This gear sits on the motor shaft of a small servo and drives the first wheel of its gearbox.

- Shaft: 1.5 mm, with eight straight knurl ridges to 1.6 mm, standing 1.7 mm above the gearbox floor.
- Mate: brass wheel, 50 teeth, module 0.3, 20 degrees, shift -0.35, on 9 mm centres, from 0.4 to 1.4 mm above the floor.
- A fixed ceiling lies 2.0 mm above the floor.
- The motor goes in with the gear already on it, through a 4.5 mm hole.
- 8.7 mN m at stall, up to 18,800 rpm, greased.
- 20,000 a year.

Nine millimetre centres and a 50-tooth mate leave 10 teeth. The shift of +0.35 thickens their roots to 2.46 mm across, which keeps 0.48 mm of metal round the shaft. At 3.8 mm over the tips the gear passes the 4.5 mm hole.

The tooth force is only 8.7 mN m / 1.5 mm = 5.8 N, or some 55 MPa in bending, so brass is strong enough. It is also soft enough for the shaft's ridges to bite into a plain 1.5 mm bore, and no key or glue is needed. One end of the bore is countersunk 0.1 mm to start it on the shaft.

The gear is turned from bar and hobbed. It is 1.7 mm long, the whole length of the shaft's end, which gives the press fit all the grip there is and leaves 0.3 mm below the ceiling.

The part in build123d (millimetres):

```python
"""Motor pinion, drawn upside down: the countersunk end at z = 1.7 comes level with the gearbox floor, and z = 0 is the end under the ceiling."""

import math
from collections import namedtuple
from build123d import *

Gear = namedtuple("Gear", "module teeth shift angle", defaults=(20,))
SHIFT, BACKLASH = 0.35, 0.02  # each hobbed gear's teeth are thinned by the backlash
MOTOR_PINION = Gear(0.3, 10, SHIFT)
TOOTH_BREAK = 0.1
MOTOR_PINION_L = 1.7
MOTOR_SHAFT_D = 1.5


def tip_d(gear):
    return gear.module * (gear.teeth + 2 + 2 * gear.shift)


def root_d(gear):
    return gear.module * (gear.teeth - 2.5 + 2 * gear.shift)


def tooth_outline(gear, backlash=BACKLASH, root_r=0):
    """Involute spur teeth, one of them on +X. Where the roots are rounded, the involute starts just above their radius."""
    angle = math.radians(gear.angle)
    base = gear.module * gear.teeth / 2 * math.cos(angle)
    root, tip = root_d(gear) / 2, tip_d(gear) / 2
    thick = (math.pi / 2 + 2 * gear.shift * math.tan(angle) - backlash / gear.module) / gear.teeth + math.tan(angle) - angle

    def flank(r, side):
        roll = math.acos(min(base / r, 1))
        half = thick - math.tan(roll) + roll
        return r * math.cos(half), side * r * math.sin(half)

    start = max(base, root + 1.2 * root_r)
    radii = [start + (tip - start) * k / 4 for k in range(5)]
    with BuildSketch() as tooth:
        with BuildLine():
            for side in (1, -1):
                Line(flank(0.95 * root, side), flank(start, side))
                Spline(*[flank(r, side) for r in radii])
            ThreePointArc(flank(tip, 1), (tip, 0), flank(tip, -1))
            Line(flank(0.95 * root, 1), flank(0.95 * root, -1))
        make_face()
    with BuildSketch() as wheel:
        Circle(root)
        with PolarLocations(0, gear.teeth):
            add(tooth.sketch)
        if root_r:
            fillet([v for v in wheel.vertices() if math.isclose(math.hypot(v.X, v.Y), root, abs_tol=0.001)], root_r)
    return wheel.sketch


gear = MOTOR_PINION
width = MOTOR_PINION_L
bore = MOTOR_SHAFT_D

with BuildPart() as disc:
    extrude(tooth_outline(gear), width)
    with Locations((0, 0, width)):
        CounterSinkHole(bore / 2, bore / 2 + TOOTH_BREAK, width, 90)

result = disc.part
```
